Two caps close the ends of a ball-guided carriage. Each turns two rows of 6 mm balls round, and one of them spreads grease. Coordinates are (y from the middle, z from the rail's base).

- Carriage end face: 58 wide, z 12 to 47; the load sits on its top.
- Loaded rows (±30, 20), beside the rail's ball grooves; 6.4 mm return holes (±18, 20).
- Half-round inner guides, radius 4, 9 long, between them.
- M3 threads (±22.5, 33) and (±8, 15.5); 3 mm locating holes, 3 deep, at (±24, 41).
- Screw: 15 mm, at z 31.
- Grease: M4 nipple at (−15, 38); it must reach both rows and a hole at (15, 38). The other cap's port is plugged; at that end the carriage's 28 mm bore for the ball nut lies open under the cap.
- Outside, the same screws clamp a 1 mm rubber wiper under a steel plate.
- A 0.8 mm retainer wire runs along each loaded row. Its ends cross the caps' outer faces at z 20, inward to y ±25.5, and leave there through the wiper.

End stops push on that plate with 245 N. The cap may be 14 mm thick. 800 a year.

Curved ball paths, grease grooves and pins in one piece point to moulding, here in PA6-GF30.

The ball path reaches 9.2 mm out from the carriage, so the cap is 11 mm thick and keeps 1.8 behind it, but only 0.8 where the 1 mm deep notches for the retainer wires cross it. Hollows 8.5 mm deep in the outer face even out the other walls. Those above the inner guides' seats, at (±23.6, 27.8), start at z 26.2, since the seats reach z 24.7: that leaves 1.6, where a start at z 25.2 would leave only 0.6, which the glass-filled plastic may not fill. Scoops 5.4 mm high reach into the rail's grooves, starting 4 mm from the carriage, and lift the balls out.

Two 2.85 mm pins line the turns up with the ball ways; the screws alone have too much play. Grease runs in 1 mm deep grooves on the inner face: 1.4 wide to each row, 1 wide to the nut's hole. In the plugged cap the same grooves cross the open bore, which reaches up to z 45, so the nipple must not be moved to that end: its grease would escape into the bore instead of reaching the rows.

Bosses 0.9 mm high round the screws meet the steel plate, so the rubber is squeezed by 0.1 mm, as long as the screws are held to 0.5 N·m. That presses each boss, 19 mm² in area, with about 43 MPa; the 1.2 N·m usual for M3 in steel would give over 100 and crush the plastic in time. The top stops at z 46, below the load. The grease port is tapped after moulding.

The part in FreeCAD (millimetres):

```python
"""End cap. Sketched in (y, z) on the XY plane, which is its outer face; its inner face, at Z = 11, lies on the carriage, called the block below. The spot is faced after moulding."""

import math
import FreeCAD as App
import Part
from FreeCAD import Vector

AXIS_Z = 31
OIL_HOLE_D = 2.5
GUIDE_BALL_D = 6
RACE_Y, RACE_Z = 30, 20  # centres of the loaded balls
BLOCK_W = 58
BLOCK_BOTTOM = 12
BLOCK_CHAMFER = 2
TURN_R, TURN_BORE = 6, 6.4  # half turn of the guide balls, and their return hole
CAP_SCREWS = [(-22.5, 33), (22.5, 33), (-8, 15.5), (8, 15.5)]  # M3
CAP_PINS = [(-24, 41), (24, 41)]  # line an end cap's turns up with the block's ball ways
CAP_PIN_D = 2.85
CAP_PIN_L = 2.5
DRAFT = 0.6
CAP_T, CAP_TOP, CAP_BORE, CAP_FLOOR = 11, 46, 16.6, 2.5
CAP_MARKS = [(-17, 1.5), (0, 8), (17, 1.5)]  # shallow grooves in its top: place, width
CAP_MARK_DEPTH, CAP_CORE_R = 0.5, 1.2
CAP_SPOT_Y, CAP_SPOT_D = 22, 4  # round spot in its top, as deep as the grooves
CAP_CORES = [(23.8, 40.5, 6.4, 7), (23.6, 27.8, 6.8, 3.2), (14.8, 29.6, 7.6, 8.8), (8.8, 41.5, 4.4, 4.4), (15.8, 43.2, 6, 2.6), (9.7, 21.2, 6.6, 4), (13.4, 15.3, 3.6, 3), (0, 17.3, 8, 6.6), (0, 42.5, 9, 2.6)]  # y, z, wide, high
SCOOP_FROM, SCOOP_GAP = 4, 0.3  # lifts the balls out of the rail's groove
GUIDE_R, GUIDE_H, GUIDE_PLAY = 4, 9, 0.15  # half-round turn guide
NIPPLE_AT = (-15, 38)  # M4
GREASE_W, GREASE_BRANCH_W, GREASE_DEPTH = 1.4, 1, 1
GREASE_FEED = [NIPPLE_AT, (-12, 41.2), (0, 41.2)]  # (y, z); the nut's branch mirrors it
GREASE_LEG = [GREASE_FEED[-1], (0, 43.7), (19, 43.7), (19, 30), (17, 27), (17, RACE_Z)]
WIRE_HOOK_Y = 25.5
WIRE_NOTCH = 1
WIPER_FITTED, CAP_BOSS_D = 0.9, 6  # the screws clamp the backing onto bosses of the cap, which set the rubber's squeeze
TAP_DRILL = {2: 1.6, 2.5: 2.05, 3: 2.5, 4: 3.3, 5: 4.2, 6: 5, 24: 22.5}
CLEARANCE = {2: 2.4, 2.5: 2.9, 3: 3.4, 4: 4.5, 6: 6.6}
TURN_Y = RACE_Y - TURN_R
OIL_Y = -NIPPLE_AT[0]
OIL_Z = NIPPLE_AT[1]
LEAN = math.tan(math.radians(DRAFT))
UP = Vector(0, 0, 1)


def both_sides(half):
    """A whole outline from its right half."""
    return half + [(-a, b) for a, b in reversed(half)]


def block_section(top, inset=0):
    """(y, z) of the outline that the block and its end caps share, moved inwards by inset."""
    corner = inset * math.tan(math.radians(22.5))
    return both_sides([(BLOCK_W / 2 - BLOCK_CHAMFER - corner, BLOCK_BOTTOM + inset), (BLOCK_W / 2 - inset, BLOCK_BOTTOM + BLOCK_CHAMFER + corner), (BLOCK_W / 2 - inset, top - inset)])


def polygon(points):
    return Part.makePolygon(points + points[:1])


def joined(arcs):
    """A closed wire of arcs with straight lines between them."""
    edges = []
    for a, b in zip(arcs, arcs[1:] + arcs[:1]):
        edges += [a, Part.makeLine(a.valueAt(a.LastParameter), b.valueAt(b.FirstParameter))]
    return Part.Wire(edges)


def slot(a, b, wide):
    """Outline of a slot whose ends are centred on a and b."""
    angle = math.degrees(math.atan2(b.y - a.y, b.x - a.x))
    return joined([
        Part.makeCircle(wide / 2, b, UP, angle - 90, angle + 90),
        Part.makeCircle(wide / 2, a, UP, angle + 90, angle + 270),
    ])


def drafted_core(y, z, wide, high, depth):
    a, b = wide / 2 - CAP_CORE_R, high / 2 - CAP_CORE_R
    corners = [(a, b, 0), (-a, b, 90), (-a, -b, 180), (a, -b, 270)]
    wires = []
    for level in (0, depth):
        radius = CAP_CORE_R - level * LEAN
        wires.append(joined([Part.makeCircle(radius, Vector(y + dy, z + dz, level), UP, start, start + 90) for dy, dz, start in corners]))
    return Part.makeLoft(wires, True, True)


def cap_cores():
    """The hollows in the end cap's outer face, which keep its walls even, and the notches for the retainers' ends."""
    cores = []
    for y, z, wide, high in CAP_CORES:
        for side in {-y, y}:
            cores.append(drafted_core(side, z, wide, high, CAP_T - CAP_FLOOR))
    cores.append(Part.makeCone(TAP_DRILL[4] / 2, TAP_DRILL[4] / 2 - CAP_T * LEAN, CAP_T - CAP_FLOOR, Vector(-NIPPLE_AT[0], NIPPLE_AT[1], 0)))  # a second grease port, left closed
    start = WIRE_HOOK_Y - WIRE_NOTCH
    for y in (start, -start - BLOCK_W / 4):
        cores.append(Part.makeBox(BLOCK_W / 4, WIRE_NOTCH, WIRE_NOTCH, Vector(y, RACE_Z - WIRE_NOTCH / 2, 0)))
    return cores


def grease_ways():
    """The grooves in the end cap's inner face: the feed, a leg to each ball turn, and the nut's branch."""
    floor = CAP_T - GREASE_DEPTH
    ways = []
    # Both legs share their first groove
    for path, side, wide in ((GREASE_FEED, 1, GREASE_W), (GREASE_LEG, 1, GREASE_W), (GREASE_LEG[1:], -1, GREASE_W), (GREASE_FEED, -1, GREASE_BRANCH_W)):
        corners = [Vector(side * y, z, floor) for y, z in path]
        for a, b in zip(corners, corners[1:]):
            ways.append(Part.Face(slot(a, b, wide)).extrude(Vector(0, 0, GREASE_DEPTH)))
    ways.append(Part.makeCylinder(OIL_HOLE_D / 2, GREASE_DEPTH, Vector(OIL_Y, OIL_Z, floor)))
    return ways[0].multiFuse(ways[1:]).removeSplitter()


def top_mark(y, wide):
    """A groove in the drafted top, which widens towards the inner face, with rounded inner corners."""
    spread = CAP_T * LEAN
    left, right, floor = y - wide / 2, y + wide / 2, CAP_TOP - CAP_MARK_DEPTH
    sides = Part.Face(polygon([
        Vector(left, floor, 0),
        Vector(right, floor, 0),
        Vector(right + spread, floor, CAP_T),
        Vector(left - spread, floor, CAP_T),
    ])).extrude(Vector(0, 2 * CAP_MARK_DEPTH, 0))
    bottom = Part.Face(polygon([
        Vector(left, floor, 0),
        Vector(left, floor - spread, CAP_T),
        Vector(left, floor, CAP_T),
    ])).extrude(Vector(wide, 0, 0))
    corners = []
    for a, turn in ((left, 180), (right, 270)):
        apex = Vector(a, floor, 0)
        corners.append(Part.makeCone(0, spread, CAP_T, apex, UP, 90).rotated(apex, UP, turn))
    return sides.multiFuse([bottom] + corners).removeSplitter()


spot = True

r, seat, high = TURN_BORE / 2, GUIDE_R + GUIDE_PLAY, GUIDE_H / 2 + GUIDE_PLAY
cores, ways = cap_cores(), grease_ways()

cap = Part.makeLoft([polygon([Vector(y, z, level) for y, z in block_section(CAP_TOP, level * LEAN)]) for level in (0, CAP_T)], True, True)
for y, wide in CAP_MARKS:
    cap = cap.cut(top_mark(y, wide))

# Scoops that reach into the rail's grooves
scoop = Part.makeLoft([
    slot(Vector(-RACE_Y, RACE_Z, level), Vector(RACE_Y, RACE_Z, level), GUIDE_BALL_D - 2 * SCOOP_GAP - 2 * level * LEAN)
    for level in (0, CAP_T - SCOOP_FROM)
], True, True)
cap = cap.fuse(scoop).removeSplitter()

# The two half turns, each with the seat of its turn guide
half = [(TURN_R, r), (seat, r + LEAN * TURN_R), (seat, high), (0, high + LEAN * GUIDE_H)]
for y in (-TURN_Y, TURN_Y):
    centre = Vector(y, RACE_Z, CAP_T)
    points = [centre + Vector(a, b, 0) for a, b in half + [(a, -b) for a, b in reversed(half)]]
    arc = Part.Arc(points[-1], centre + Vector(TURN_R + r, 0, 0), points[0]).toShape()
    profile = Part.Face(Part.Wire(Part.makePolygon(points).Edges + [arc]))
    cap = cap.cut(profile.revolve(centre, Vector(0, 1, 0), 180))

cap = cap.cut(ways)
cap = cap.cut(Part.makeCone(CAP_BORE / 2, CAP_BORE / 2 + CAP_T * LEAN, CAP_T, Vector(0, AXIS_Z, 0)))

for y, z in CAP_SCREWS:
    low = Vector(y, z, -WIPER_FITTED)
    cap = cap.fuse(Part.makeCylinder(CAP_BOSS_D / 2, WIPER_FITTED, low))
    cap = cap.cut(Part.makeCylinder(CLEARANCE[3] / 2, WIPER_FITTED, low))
    cap = cap.cut(Part.makeCone(CLEARANCE[3] / 2, CLEARANCE[3] / 2 + CAP_T * LEAN, CAP_T, Vector(y, z, 0)))

for y, z in CAP_PINS:
    cap = cap.fuse(Part.makeCone(CAP_PIN_D / 2, CAP_PIN_D / 2 - CAP_PIN_L * LEAN, CAP_PIN_L, Vector(y, z, CAP_T)))

cap = cap.cut(Part.makeCylinder(4 / 2, CAP_T, Vector(NIPPLE_AT[0], NIPPLE_AT[1], 0)))  # M4
if spot:
    cap = cap.cut(Part.makeCylinder(CAP_SPOT_D / 2, CAP_MARK_DEPTH, Vector(CAP_SPOT_Y, CAP_TOP - CAP_MARK_DEPTH, CAP_T / 2), Vector(0, 1, 0)))
cap = cap.cut(cores)

result = cap.removeSplitter()
Part.show(result)
```
